A geared servo raises the tail of a cleaning robot through a push rod. We need the lever on the servo's output.

The output face is 24 across, with a centring pilot 8 in diameter and 3 high, and four M3 threads on a 16 circle. The push rod ends in a ball joint with a 6 mm bore, held by an M6 screw and nut. Its centre must run at a radius of 31 about the servo's axis, with the ball's face against the lever. The servo gives 20 N m at its peak. The lever swings about 25° to each side of square to the rod and works in damp air under a cover. Sixty a year.

At 31 mm the servo's 20 N m make 20 / 0.031 = 645 N across the lever. A flat lever handles that, so I cut it by laser from 6 mm 7075, drill the holes in a jig and anodise it against the damp.

The outline wraps two circles: 13 radius at the servo, 8 at the pin. The larger end leaves over 3 mm of metal outside the screw holes, and the smaller 5 mm round the 6.1 hole.

The section through the outer pair of screw holes is the most loaded. It sees 645 N × 25 mm = 16 N m on a height of 25, which makes about 33 MPa. The ball is 9 wide and sits beside the lever, so the rod's force acts 7.5 mm off the plate's middle. That twists the lever with 645 N × 7.5 mm = 4.8 N m, some 20 MPa of shear. At the ends of the swing, 300 N along the lever also bends it flatwise with 300 N × 7.5 mm = 2.3 N m, another 21 MPa. Together the section bears about 70 MPa, where 7075-T6 yields at some 460. At the ends of the swing the rod's force rises to 645 / cos 25° = 710 N, and the M6 screw presses its hole with 710 / (6 × 6) = 20 MPa. Both are low, and the lever hardly flexes.

An 8.2 hole passes over the pilot, and four 3.4 holes take the screws.

The screws alone fall short at the peak. Four M3 of class 10.9 clamp with about 3.5 kN each, and at a friction of 0.15 they hold 4 × 3500 N × 0.15 × 8 mm = 17 N m of the 20. With them alone the lever could slip in its clearance holes and work the screws loose. So I also bond it to the output face with structural epoxy: some 360 mm² at 10 MPa hold about 30 N m by themselves. Both faces are roughened and degreased first, and the screws are tightened while the epoxy is wet. What squeezes out is wiped off before it can run into the servo. The lever then stays on its servo, and the two are replaced together.

The part in CadQuery (millimetres):

```python
"""Crank."""

import math
import cadquery as cq

CLEAR = {2.5: 2.9, 3: 3.4, 4: 4.5, 5: 5.5, 6: 6.6}


def circle_of(diameter, count, start=0):
    return [(round(diameter / 2 * math.cos(a), 4), round(diameter / 2 * math.sin(a), 4)) for a in (math.radians(start + 360 * k / count) for k in range(count))]


CRANK = 31
CRANK_T = 6
CRANK_HOLES = circle_of(16, 4, 45)


def holes(body, points, diameter):
    return body.cut(cq.Workplane("XY").pushPoints(points).circle(diameter / 2).extrude(CRANK_T))


def waisted(length, first, second):
    """The outline round two circles on the x axis."""
    a = math.acos((first - second) / length)
    p, q = (first * math.cos(a), first * math.sin(a)), (length + second * math.cos(a), second * math.sin(a))
    return (
        cq.Workplane("XY")
        .moveTo(*p)
        .threePointArc((-first, 0), (p[0], -p[1]))
        .lineTo(q[0], -q[1])
        .threePointArc((length + second, 0), q)
        .close()
    )


SERVO_PILOT, CRANK_ENDS = 8, (13, 8)

crank = waisted(CRANK, *CRANK_ENDS).extrude(CRANK_T)  # its face at z = 0 is bonded to the servo's output
crank = holes(crank, [(0, 0)], SERVO_PILOT + 0.2)
crank = holes(crank, CRANK_HOLES, CLEAR[3])
crank = holes(crank, [(CRANK, 0)], 6.1)

result = crank
```
